Three equal idlers in a row carry the drive from rear to front axle on each side of a toy rover. You design that one gear; at six a rover we need 600,000 a year.

It turns at 69 rpm on a fixed 2 mm steel pin, greased, in a closed case. Its neighbours on both sides have 24 teeth, module 0.5, 20°, with centres 12 mm away. The worst torque is 45 mN m, which is 7.5 N at each mesh and 15 N on the pin.

Along the pin, measured from the case's floor: a boss 4.5 mm across stands up to 1.2 mm, the neighbours' teeth run from 0.5 to 3.4 mm, and the cover's flat face is at 3.8 mm.

Equal neighbours at 12 mm centres fix the teeth: 24 of module 0.5, thinned a little for backlash. The face is 2.9 mm wide, like theirs. At 7.5 N the tooth root sees about 7.5 / (2.9 × 0.5 × 0.34) = 15 MPa, which acetal carries easily. Acetal also runs well on a steel pin, and moulding makes teeth and bore together.

Both faces are sunk inside 8.2 mm, which leaves a web 1.35 mm thick. The case's boss stands in the inner recess, so the hub can start right above it. The mould's gate also lies in that recess, clear of the rubbing faces.

The hub is 4.2 mm across and its bore is 2.15 mm. About 2 mm of it bears, so the pin pressure is 15 / (2 × 2) = 4 MPa. The hub leaves 0.15 mm of play at each end.

CAD program (CadQuery, mm):

```python
"""Idler. z runs along the pin toward the cover; z = 0 lies 0.15 (FLOAT) above the case's floor."""

from math import acos, cos, pi, radians, sin, tan
import cadquery as cq

LEAD_IN = 0.3  # chamfer at the mouths of bores, seats and slots
MODULE, PRESSURE, BACKLASH = 0.5, 20, 0.07
GEAR_TEETH = 24
PIN_D = 2
RUNNING_PLAY = 0.15
RUNNING_D = PIN_D + RUNNING_PLAY
LEG_IN_Y = 19
RIM_Y = 22.8
FLOAT = 0.15
GEAR_Y = 19.5
GEAR_W = 2.9
WEB_D = 8.2
WEB_SINK = 0.7
IDLER_HUB_D = 4.2
IDLER_BOSS_H = 1.2


def teeth_outline(z, teeth):
    """Involute teeth, each flank one arc."""
    pitch = MODULE * teeth / 2
    base, tip, root = pitch * cos(radians(PRESSURE)), pitch + MODULE, pitch - MODULE * 1.25
    middle = (base + tip) / 2

    def point(tooth, side, r):
        roll = acos(base / max(r, base))
        half = pi / 2 / teeth - BACKLASH / (2 * pitch) + tan(radians(PRESSURE)) - radians(PRESSURE) - tan(roll) + roll
        angle = 2 * pi * tooth / teeth + side * half
        return r * cos(angle), r * sin(angle)

    outline = cq.Workplane("XY", origin=(0, 0, z)).moveTo(*point(0, -1, root))
    for k in range(teeth):
        outline = (
            outline.lineTo(*point(k, -1, base))
            .threePointArc(point(k, -1, middle), point(k, -1, tip))
            .lineTo(*point(k, 1, tip))
            .threePointArc(point(k, 1, middle), point(k, 1, base))
            .lineTo(*point(k, 1, root))
        )
        if k < teeth - 1:
            outline = outline.lineTo(*point(k + 1, -1, root))
    return outline.close()


def round_bar(z0, z1, diameter, taper=0):
    """A bar from z0 to z1 that narrows toward z1 by the taper."""
    plane = cq.Plane(origin=(0, 0, z0), xDir=(1, 0, 0), normal=(0, 0, 1 if z1 > z0 else -1))
    return cq.Workplane(plane).circle(diameter / 2).extrude(abs(z1 - z0), taper=taper)


WEB_Z = GEAR_Y + GEAR_W - WEB_SINK - LEG_IN_Y - FLOAT  # the web's outer face
IDLER_SEAT_Z = IDLER_BOSS_H


def spur_gear(bore_d, hub_d, seat):
    """The hub runs from seat to the cover."""
    low, length = GEAR_Y - LEG_IN_Y - FLOAT, RIM_Y - LEG_IN_Y - 2 * FLOAT
    return (
        teeth_outline(low, GEAR_TEETH)
        .extrude(GEAR_W)
        .cut(round_bar(low, seat, WEB_D, 5))
        .cut(round_bar(low + GEAR_W, WEB_Z, WEB_D, 5))
        .union(round_bar(seat, length, hub_d))
        .cut(round_bar(seat, length, bore_d))
        .cut(round_bar(seat, seat + LEAD_IN, bore_d + 2 * LEAD_IN, 45))
    )


result = spur_gear(RUNNING_D, IDLER_HUB_D, IDLER_SEAT_Z)
```
